Background: a delivery robot's drive wheel sits on a rocker that turns on a steel pin. One block on each side of the rocker holds the pin to the chassis floor.

The block must:
- stand on a 6 mm floor plate; the datum is a 6 mm dowel (m6) that rises 6 mm out of it;
- use the plate's two 5.5 mm holes, 11.5 mm ahead of and behind the dowel, for M5 x 16 screws from below;
- hold a 12 mm pin (h8) square to the rocker, 30 mm above the plate, and stop it from turning or sliding out;
- let the pin slide in by hand;
- take 500 N at the pin in any direction square to it;
- stay below 55 mm, where the rocker's arm passes.

The pin reaches 11.5 mm past the rocker's face, a lined bush flange that turns 6.2 mm from the dowel's axis. It may bear on a block, but the two blocks must not pinch it. The dowels alone set the wheel's direction. 800 a year.

Everything here depends on three features being true to each other: the pin bore, the dowel seat and the base. The block itself can be a plain piece of 12 mm aluminium flat bar, sawn a little too tall. A sawn base is not square enough to line up two blocks on one pin, so it is milled square to the wide sides, which brings the block to 12 x 34 x 46 mm. All holes are then made in one jig that locates on the milled base and centres the bar's thickness. Half of 12 mm leaves the rocker 6.2 - 6 = 0.2 mm of play at each block, and a bar 0.2 mm too thick takes only 0.1 mm of it.

The dowel seat is reamed to 6.02 mm, 7.5 mm deep, so the block slips onto its dowel and sits where the plate puts it. Two M5 threads, 12 mm deep, only clamp.

The pin bore is reamed to 12 mm with 0.5 mm lead-ins. The pin bears on about 10 mm of it, so 500 N presses with 500 / (10 × 12) = 4.2 MPa. Beside the bore 11 mm of metal remains. An M5 thread from the top meets the bore, and a set screw in it locks the pin.

CAD program (CadQuery, mm):

```python
"""Pivot block."""

from math import radians, tan
import cadquery as cq

SIDES = (1, -1)
TAP_DRILL = {3: 2.5, 4: 3.3, 5: 4.2, 6: 5, 8: 6.8}
DOWEL_SLIP = 6.02
DOWEL_DRILL, DOWEL_DRILLED, DOWEL_REAMED = 5.8, 8, 7.5
FLOOR_Z = 40
FLOOR_T = 6
FLOOR_TOP = FLOOR_Z + FLOOR_T
PIVOT_Z = 76
PIN_D = 12
PIVOT_BLOCK, PIVOT_SCREWS, PIVOT_TAP, PIVOT_DRILL = (12, 34, 46), 23, 12, 15
LEAD_IN = 0.5


def blind(d, depth, drill_d, drilled):
    """A blind hole up from the origin, d wide to depth, ending in the drill's point."""
    tip = drilled + drill_d / 2 / tan(radians(59))
    return (
        cq.Workplane("XZ")
        .polyline([
            (0, 0),
            (d / 2, 0),
            (d / 2, depth),
            (drill_d / 2, depth),
            (drill_d / 2, drilled),
            (0, tip),
        ])
        .close()
        .revolve(360, (0, 0), (0, 1))
    )


w, _, h = PIVOT_BLOCK
rise = PIVOT_Z - FLOOR_TOP
pivot = (
    cq.Workplane("XY")
    .box(*PIVOT_BLOCK, centered=(True, True, False))
    .faces(">X").workplane(origin=(w / 2, 0, rise))
    .hole(PIN_D)
    .edges("%CIRCLE").chamfer(LEAD_IN)
    .faces(">Z").workplane(origin=(0, 0, h))
    .hole(5, h - rise)
)
tapped = blind(5, PIVOT_TAP, TAP_DRILL[5], PIVOT_DRILL)
for side in SIDES:
    pivot = pivot.cut(tapped.translate((0, side * PIVOT_SCREWS / 2, 0)))
pivot = pivot.cut(blind(DOWEL_SLIP, DOWEL_REAMED, DOWEL_DRILL, DOWEL_DRILLED))

result = pivot
```
